This part closes the front of the horizontal beam on a glue dispenser, keeping drips and fingers off the rails and belts. It is fixed to the front faces of two columns, 750 mm apart inside and 820 mm outside, which have M3 threads 402 mm either side of the middle and 17 mm above and below the beam's centreline. Carriage lugs pass through the front at 42 to 49 mm above and below that centreline along the whole travel. Measured from the column faces, moving screw heads come within 5 mm behind and moving heads within 7 mm in front. The cover must come off without removing the heads, and must take a 10 N push from a wiping hand. We need 300 a year.

The lugs leave a band 84 mm high between them. A flat strip 82 mm high fills it with 1 mm to spare above and below, so the carriages run in two narrow slits.

A folded edge would stiffen the strip but take up the gap in front or behind. I keep it flat: 3 mm 5052 aluminium, laser cut and powder coated. With its ends held flat on the columns, 10 N in the middle of the 750 mm span bows it FL³/192EI = 1.7 mm, less than the 5 mm behind it.

It is 820 mm long, flush with the columns' outer faces. Four 3.4 mm holes take the M3 screws, all out at the columns. With those undone, the pendant on that side lifted off and the air tube behind it held down by hand, the 3 mm strip slides out sideways through the 7 mm gap behind the heads. Corners are rounded to 1 mm.

The model, in build123d:

```python
"""Beam cover."""

from functools import cache
from build123d import *

HALF = 375
COLUMN_WIDE = 35
COLUMN_OUT = HALF + COLUMN_WIDE
FASCIA_HIGH, FASCIA_THICK, FASCIA_SCREW_X, FASCIA_SCREWS = 82, 3, 402, 34
CLEAR = {3: 3.4, 4: 4.5, 5: 5.5, 6: 6.6, 8: 9}
CUT = Mode.SUBTRACT


def both(distance):
    """Two places that lie this far apart, about the middle."""
    return (-distance / 2, distance / 2)


def square(across, along=None):
    return [(x, y) for x in both(across) for y in both(along or across)]


def boss(d, z0, z1, mode=Mode.ADD):
    with Locations((0, 0, (z0 + z1) / 2)):
        Cylinder(d / 2, abs(z1 - z0), mode=mode)


def pad(wide, long, radius, z0, z1, mode=Mode.ADD):
    """A rectangle with round corners, from z0 to z1; a slot if the radius is half its width."""
    with BuildSketch(Plane.XY.offset(z0), mode=Mode.PRIVATE) as outline:
        if 2 * radius < min(wide, long):
            RectangleRounded(wide, long, radius)
        else:
            SlotOverall(max(wide, long), min(wide, long), rotation=90 * (long > wide))
    add(Solid.extrude(outline.sketch.face(), (0, 0, z1 - z0)), mode=mode)


def drilled(d, depth):
    boss(d, -depth, 0, CUT)


@cache
def make_beam_cover():
    """Drawn lying down: y points up on the machine, and z = 0 is the face that lies on the columns.

    With its screws out it slides away sideways behind the heads, and bares the belts' idler pulleys.
    """
    with BuildPart() as piece:
        pad(2 * COLUMN_OUT, FASCIA_HIGH, 1, 0, FASCIA_THICK)
        with Locations(*[(x, y, FASCIA_THICK) for x, y in square(2 * FASCIA_SCREW_X, FASCIA_SCREWS)]):
            drilled(CLEAR[3], FASCIA_THICK)
    return piece.part


result = make_beam_cover()
```
